Behind a window in a robot's curved rear skirt, this part holds the plate that carries the charging contacts. The skirt is ABS with an inner radius of 249.5 mm and an outer one of 252.5 mm; its window is 138 mm wide and 82 mm high, centred 120 mm above the floor. The plate, 130 × 74 mm, sits centrally in the window, flush outside, with its back at radius 249.4 mm. It is held by four 2.2 mm tapping screws that reach in to radius 244.5 mm: three at 33 mm above the centre, at −50, 0 and 50 mm round the skirt, and one 33 mm below it. A boss for the contact block, 44 mm wide and 48 mm high, stands out behind the plate. The dock presses on it with 20 N. The skirt slides off rearward over a steel floor whose top is 76 mm high. Build 100 a year, for dry rooms.

This is a curved frame that is glued to the skirt and takes screws from the plate. At 100 a year I print it in PA12 powder, which gives the curve and the pilot holes without a tool.

It is 6.9 mm thick, from radius 242.5 to 249.4 mm, so the screws end inside it with 4.9 mm of grip in 1.7 mm pilot holes. The opening is 110 × 56 mm and clears the 48 mm high boss by 4 mm above and below.

The frame overlaps the skirt by 7 mm at the sides and top. Below, it stops at 77 mm to clear the floor by 1 mm, which leaves only 2 mm of overlap there. The other three sides give about 2200 mm² of glue, ample for 20 N. The 4 mm gap round the plate shows the frame as the floor of a neat groove.

The model, in CadQuery:

```python
"""Charging frame. Bonded behind the rear skirt's window; it shows as the groove round the plate."""

import math
import cadquery as cq

BOND = 0.1  # glue line in the base's skirts
BASE_R = 252.5
DRUM_WALL = 3
DRUM_INSIDE = BASE_R - DRUM_WALL
SLOT_LIP_Z = 194
CHARGE_WINDOW = (138, 82, 14)
CHARGE_Z = 120
CHARGE_SCREWS = [(-50, 33), (0, 33), (50, 33), (0, -33)]
FLOOR_Z = 68
FLOOR_THICK = 8
FLOOR_TOP = FLOOR_Z + FLOOR_THICK


def polar(radius, angle, z=0):
    return (radius * math.cos(math.radians(angle)), radius * math.sin(math.radians(angle)), z)


def drum(inside, outside, z0, z1):
    """A tube round the base's axis."""
    return cq.Workplane("XY", origin=(0, 0, z0)).circle(outside).circle(inside).extrude(z1 - z0)


def on_drum(angle, z, radius=BASE_R):
    """A workplane on the base's side: Z points out and Y up."""
    return cq.Workplane(cq.Plane(polar(radius, angle - 90, z), polar(1, angle), polar(1, angle - 90)))


def drum_window(angle, z, width, height, corner):
    """A cutter with radial sides for a rounded window; its width is measured round the base."""
    r0, r1 = BASE_R - 30, BASE_R + 5
    inner, outer = [
        cq.Sketch().rect(2 * r * math.tan(width / 2 / BASE_R), height).vertices().fillet(corner)
        for r in (r0, r1)
    ]
    return (
        on_drum(angle, z, r0)
        .placeSketch(inner, outer.moved(cq.Location(cq.Vector(0, 0, r1 - r0))))
        .loft(ruled=True)
    )


width, height, corner = CHARGE_WINDOW
frame = (
    drum(DRUM_INSIDE - 7, DRUM_INSIDE - BOND, FLOOR_TOP + 1, SLOT_LIP_Z)
    .intersect(drum_window(180, CHARGE_Z, width + 14, height + 14, corner))
    .cut(drum_window(180, CHARGE_Z, width - 28, height - 26, 5))
)
for x, z in CHARGE_SCREWS:
    place = on_drum(180 + math.degrees(x / BASE_R), CHARGE_Z + z, BASE_R - 1.5)
    frame = frame.cut(place.circle(1.7 / 2).extrude(-12))

result = frame
```
